This piece lengthens a robot's forearm by exactly 500 mm, between the arm casting and the wrist. Three drive shafts run through it.

Measured from the wrist's face:
- Wrist: 270 mm across; its 235.8 mm spigot and a plate behind it reach 61 mm in. Sixteen M8 screws come from the wrist's side on a 252 mm circle.
- Arm, at 500: a 240 mm pilot recess 7 mm deep, and sixteen M10 threads on a 288 mm circle, reached from the wrist's side.
- Shafts: on a circle of 88 mm radius, with 46 mm sleeves from 75 to 225.

Loads: about 7 kN·m of bending at the arm's end, 4.9 kN·m of twist. Every kilogram counts against the payload, and stiffness matters more than strength. Outdoors, wet, with stone dust. 300 a year.

Stiffness for little weight means a wide, plain tube. The sleeves reach a radius of 111 mm, so the bore is 228 mm, which leaves them 3 mm. At the wrist it opens to 236 mm for 65 mm, to take spigot and plate.

The outside narrows to 256 mm, a 14 mm wall. There 7 kN·m gives 7.0 × 10⁶ ÷ 6.1 × 10⁵ = 11 MPa, so bending under load governs, not strength. In A356 the tube weighs about 18 kg; in iron it would be near 49 kg.

The wrist's end is 272 mm across, so the M8 threads have metal on both sides. At the arm a 312 mm flange, 22 mm thick, carries the M10 screws, and the neck beside it is 264 mm so that their heads clear by 4 mm. A 239.8 mm spigot centres it.

It is sand cast lying on a round core, with a low rib along the parting on each side. Both ends are turned and drilled, and it is painted.

CAD program (build123d, mm):

```python
"""Arm extension."""

import math
from collections import namedtuple
from build123d import *

Cut = namedtuple("Cut", "name face top floor radius core hollow lead", defaults=(((0, 0),), 0, 0))
Holes = namedtuple("Holes", "name face at spots d depth kind seat frames deep", defaults=("plain", None, (Pos(),), 0))
Rim = namedtuple("Rim", "name face at outlines", defaults=(1,))
Turned = namedtuple("Turned", "outside inside chamfer grooves", defaults=((), 0.5, ()))


def polar(radius, angle, centre=(0, 0)):
    return centre[0] + radius * math.cos(math.radians(angle)), centre[1] + radius * math.sin(math.radians(angle))


def ring(count, pcd, start=0, centre=(0, 0)):
    return [polar(pcd / 2, start + 360 * k / count, centre) for k in range(count)]


def corners(u0, u1, v0, v1):
    return [(u0, v0), (u1, v0), (u1, v1), (u0, v1)]


def steps(z, *lands):
    """The corners of a stepped round that starts at z; each land is (diameter, z of its end)."""
    starts = [z, *(end for _, end in lands)]
    return [corner for (d, end), start in zip(lands, starts) for corner in ((d, start), (d, end))]


EXTENSION_LENGTH = 500
WRIST_LENGTH = 525
PITCH = {3: 0.5, 4: 0.7, 5: 0.8, 6: 1, 8: 1.25, 10: 1.5, 12: 1.75, 16: 2, 20: 2.5, 33: 1.5}
CLEAR = {3: 3.4, 4: 4.5, 5: 5.5, 6: 6.6, 8: 9, 10: 11, 12: 13.5, 16: 17.5}
SPIGOT_PLAY = 0.2
EDGE_BREAK = 0.5
SEAM_D, SEAM, SEAM_PILOT, ARM_BORE = 312, 22, 240, 228
SEAM_BOLTS = ring(16, 288, 11.25)
WRIST_D, INPUT_PLATE_D, INPUT_PLATE_X = 272, 236, (556, 586)
EXTENSION = Turned([(WRIST_D, 0), (WRIST_D, 60), (262, 110), (256, 440), (264, 470), (264, EXTENSION_LENGTH - SEAM), (SEAM_D, EXTENSION_LENGTH - SEAM),
                    (SEAM_D, EXTENSION_LENGTH), (SEAM_PILOT - SPIGOT_PLAY, EXTENSION_LENGTH), (SEAM_PILOT - SPIGOT_PLAY, EXTENSION_LENGTH + 6)],
                   steps(0, (INPUT_PLATE_D, INPUT_PLATE_X[1] + 4 - WRIST_LENGTH), (ARM_BORE, EXTENSION_LENGTH + 6)), 1)
WRIST_BOLTS = ring(16, 252, 11.25)
EXTENSION_WORK = [Holes("wrist bolts", "-z", 0, WRIST_BOLTS, 8, 20, "tap"), Holes("arm bolts", "+z", EXTENSION_LENGTH, SEAM_BOLTS, CLEAR[10], SEAM)]


def plane(axis, at=0):
    """Square to an axis; its two coordinates are the other two axes, in order."""
    return {"x": Plane.YZ.offset(at), "y": Plane.XZ.offset(-at), "z": Plane.XY.offset(at)}[axis]


def spot(axis, at, uv=(0, 0)):
    return plane(axis, at).from_local_coords(tuple(uv))


def outward(face):
    return Vector(*(int(face[0] + "1") * (face[1] == axis) for axis in "xyz"))


def facing(face, at=0, uv=(0, 0), turn=0):
    """A place on a face, its z pointing the way that face looks."""
    return Plane(spot(face[1], at, uv), (0, 1, 0) if face[1] == "x" else (1, 0, 0), outward(face)).location * Rot(0, 0, turn)


def counterclockwise(points):
    area = sum(a[0] * b[1] - a[1] * b[0] for a, b in zip(points, [*points[1:], points[0]]))
    return list(points if area > 0 else points[::-1])


def rounded(on, core, radius):
    """A sketch of all that lies within radius of a point, a line or a polygon."""
    with BuildSketch(on) as sketch:
        if len(core) == 1:
            with Locations(core[0]):
                Circle(radius)
        elif len(core) == 2:
            SlotCenterPoint((Vector(core[0]) + Vector(core[1])) / 2, core[1], 2 * radius)
        else:
            Polygon(*counterclockwise(core), align=None)
            if radius:
                offset(amount=radius)
    return sketch.sketch


def prism(axis, a, b, core, radius=0, mode=Mode.ADD):
    extrude(rounded(plane(axis, min(a, b)), core, radius), abs(b - a), outward("+" + axis), mode=mode)


def boss(axis, root, top, core, radius, draft=3, mode=Mode.ADD):
    """A cast pad that widens from its top to its root."""
    wider = abs(top - root) * math.tan(math.radians(draft))
    loft([rounded(plane(axis, root), core, radius + wider), rounded(plane(axis, top), core, radius)], ruled=True, mode=mode)


def revolved(profile):
    """The solid of an (r, z) profile about z."""
    with BuildPart() as solid:
        with BuildSketch(Plane.XZ):
            Polygon(*counterclockwise(profile), align=None)
        revolve(axis=Axis.Z)
    return solid.part


def spin(profile, *places, mode=Mode.ADD):
    solid = revolved(profile)
    add([place * solid for place in places or [Pos()]], mode=mode)


def contours(piece):
    """Outside and bore of a turned piece as (r, z), z rising, with the square edges chamfered."""
    def chamfered(line, side):
        line = [Vector(d / 2, z) for d, z in line]
        line = [line[0] - Vector(side * 9, 0), *line, line[-1] - Vector(side * 9, 0)]
        out = []
        for a, b, c in zip(line, line[1:], line[2:]):
            u, v = (b - a).normalized(), (c - b).normalized()
            size = min(piece.chamfer, 0.45 * (b - a).length, 0.45 * (c - b).length)
            out += [b - u * size, b + v * size] if side * u.cross(v).Z > 0.95 else [b]
        return [(p.X, p.Y) for p in out]
    return chamfered(piece.outside, 1), chamfered(piece.inside, -1) if piece.inside else []


def turn(piece):
    outside, inside = contours(piece)
    spin(outside + (inside[::-1] or [(0, outside[-1][1]), (0, outside[0][1])]))
    for land, floor, z0, z1, *corner in piece.grooves:
        r, (inner, outer) = sum(corner), sorted((floor / 2, land - floor / 2))
        revolve(rounded(Plane.XZ, corners(inner + r, outer, z0 + r, z1 - r), r), Axis.Z, mode=Mode.SUBTRACT)


def drilled(holes):
    """Diameter and depth of the drill that opens these holes."""
    if holes.kind.startswith("tap"):
        return round(holes.d - PITCH[holes.d] + 0.01, 1), holes.deep or holes.depth + (2 * PITCH[holes.d] if holes.kind == "tap" else 0)
    return (holes.d - 0.2, holes.depth + 1) if holes.kind == "blind ream" else (holes.d, holes.depth)


def mouths(holes):
    return [frame * facing(holes.face, holes.at, uv) for frame in holes.frames for uv in holes.spots]


def removed(step):
    """The solids that a cut or a set of holes takes away."""
    if isinstance(step, Holes):
        (core, reach), (seat, sunk) = drilled(step), step.seat or (step.d, 0)
        profile = [(0, 0), (seat / 2, 0), *([(seat / 2, -sunk), (step.d / 2, -sunk)] if sunk else []), (step.d / 2, -step.depth)]
        if step.kind == "countersunk":
            del profile[2]
        hole = revolved(profile + ([(core / 2, -step.depth), (core / 2, -reach), (0, -reach - (0.3 if step.kind == "tap" else 0.18) * core)] if step.kind in ("tap", "blind ream") else [(0, -step.depth - 0.3 * core * (step.kind == "blind"))]))
        return [mouth * hole for mouth in mouths(step)]
    depth = abs(step.top - step.floor)
    if step.lead:
        return [facing(step.face, step.top, step.core[0]) * revolved([(0, 0), (step.radius + step.lead, 0), (step.radius, -step.lead), (step.radius, -depth), (0, -depth)])]
    with BuildPart() as room:
        prism(step.face[1], step.top, step.floor, step.core, step.radius)
        if step.hollow and len(step.core) == 1:
            prism(step.face[1], step.top, step.floor, step.core, step.hollow - 10, Mode.SUBTRACT)
    return [room.part]


def machine(work):
    """Takes a list's cuts, and then its holes, from the piece."""
    for kind in (Cut, Holes):
        solids = [solid for step in work if isinstance(step, kind) for solid in removed(step)]
        if solids:
            add(solids, mode=Mode.SUBTRACT)


def rim_outlines(part, rim):
    """The outlines of each face at the rim's level, the outer one first."""
    level = plane(rim.face[1], rim.at)
    return [face.wires().sort_by(SortBy.LENGTH, reverse=True)[:rim.outlines] for face in part.faces().filter_by(level) if level.contains(face.center(), 1e-3)]


def ribbed_tube(piece):
    with BuildPart() as part:
        turn(piece)
        for side in (-1, 1):  # along the parting
            boss("x", side * 120, side * 136, [(0, 130), (0, 440)], 4, 25)
    return part.part


casting = ribbed_tube(EXTENSION)
work = EXTENSION_WORK

with BuildPart() as part:
    add(casting)
    machine(work)
    edges = [edge for rim in work if isinstance(rim, Rim) for wires in rim_outlines(part.part, rim) for wire in wires for edge in wire.edges()]
    if edges:
        chamfer(edges, EDGE_BREAK)

result = part.part
```
